- Holds a slide-in battery down on the floor of a mobile robot. Two per robot, 120 a year.
- Datum: floor surface and the battery's centreline.
- Battery: 140 mm wide, 96 mm high, 5.6 kg. It slides through lengthwise and needs 1.5 mm of play on each side.
- A foam pad, 40 × 16 mm and 2 mm thick when squeezed, sits between battery and strap on the centreline.
- Two M4 screws go into the floor at ±86 mm. The floor ends at ±106 mm.
- A post of 20 mm diameter stands at 88 mm on each side, its axis 23 mm along the battery from the screws.
- Two adhesive cable mounts, 19 × 19 mm, sit on top at ±56 mm.
- The lid above is 115 mm over the floor.
- If the robot is laid over for service, half the battery's weight, 27 N, hangs on each strap.

A hat-shaped strap bridges the battery and leaves both ends open for sliding. It is 2 mm mild steel, cut flat by laser, folded four times with a 2 mm inner radius, and zinc plated.

The inside is 143 mm wide and 98 mm high, which leaves the 1.5 mm of play at each side and room for the squeezed pad. At 24 mm the strip carries the 19 mm cable mounts and passes the posts with 1 mm to spare. The feet reach 94 mm out, 8 mm past the screws, and have plain 4.5 mm holes.

With 27 N in the middle of a 145 mm span, the bending stress is 27 × 145 / 4 / 16 mm³ = 61 MPa, well under the steel's 235 MPa.

The part in build123d (millimetres):

```python
"""Battery strap."""

from dataclasses import dataclass
from build123d import *

BATTERY = (220, 140, 96)
BATTERY_PLAY = 1.5
FOAM = (40, 16, 2)
STRAP_SCREW_Y = 86
STRAP_RISE = BATTERY[2] + FOAM[2]
Z = Vector(0, 0, 1)
CLEAR = {2: 2.4, 2.5: 2.9, 3: 3.4, 4: 4.5, 5: 5.5, 6: 6.6, 8: 9}


@dataclass
class Drilling:
    """A drilled hole; depth is that of the full diameter."""

    at: Vector
    along: Vector
    d: float
    depth: float
    thread: float = 0
    thread_depth: float = 0
    sink: float = 0
    reamed: bool = False
    fine_pitch: float = 0


def cleared(spots, along, thread, depth, sunk=False):
    return [Drilling(Vector(p), along, CLEAR[thread], depth, sink=2.24 * thread * sunk) for p in spots]


def drills(holes):
    """What the drills, taps and countersinks take away."""
    cutters = []
    for h in holes:
        r, mouth = h.d / 2, (h.thread or h.d) / 2
        side = [(h.sink / 2 + 2, -2), (r, h.sink / 2 - r)] if h.sink else [(mouth, -0.5)]
        side += [(mouth, h.thread_depth), (r, h.thread_depth)] if h.thread else []
        section = [(0, side[0][1]), *side, (r, h.depth), (0, h.depth + 0.6 * r)]
        cutter = Solid.revolve(Face(Wire.make_polygon([(a, 0, b) for a, b in section])), 360, Axis.Z)
        cutters.append(cutter.moved(Plane(h.at, z_dir=h.along).location))
    return cutters


@dataclass
class Strip:
    """A bent steel strip: its middle line (x, z), width along y, and holes."""

    line: list
    width: float
    holes: list
    thickness: float = 2
    radius: float = 2


STRAP_SCREWS = [(0, -STRAP_SCREW_Y), (0, STRAP_SCREW_Y)]


def hat(half, rise, reach, width, holes):
    side = [(half, rise), (half, 1), (reach, 1)]
    return Strip([(-x, z) for x, z in reversed(side)] + side, width, holes)


def battery_strap_strip():
    return hat(BATTERY[1] / 2 + BATTERY_PLAY + 1, STRAP_RISE + 1, STRAP_SCREW_Y + 8, 24, cleared([(y, 0, 0) for _, y in STRAP_SCREWS], Z, 4, 3))


strip = battery_strap_strip()

with BuildPart() as piece:
    with BuildSketch(Plane.XZ):
        with BuildLine():
            FilletPolyline(*strip.line, radius=strip.radius + strip.thickness / 2)
        trace(line_width=strip.thickness)
    extrude(amount=strip.width / 2, both=True)
    add(drills(strip.holes), mode=Mode.SUBTRACT)

result = piece.part
```
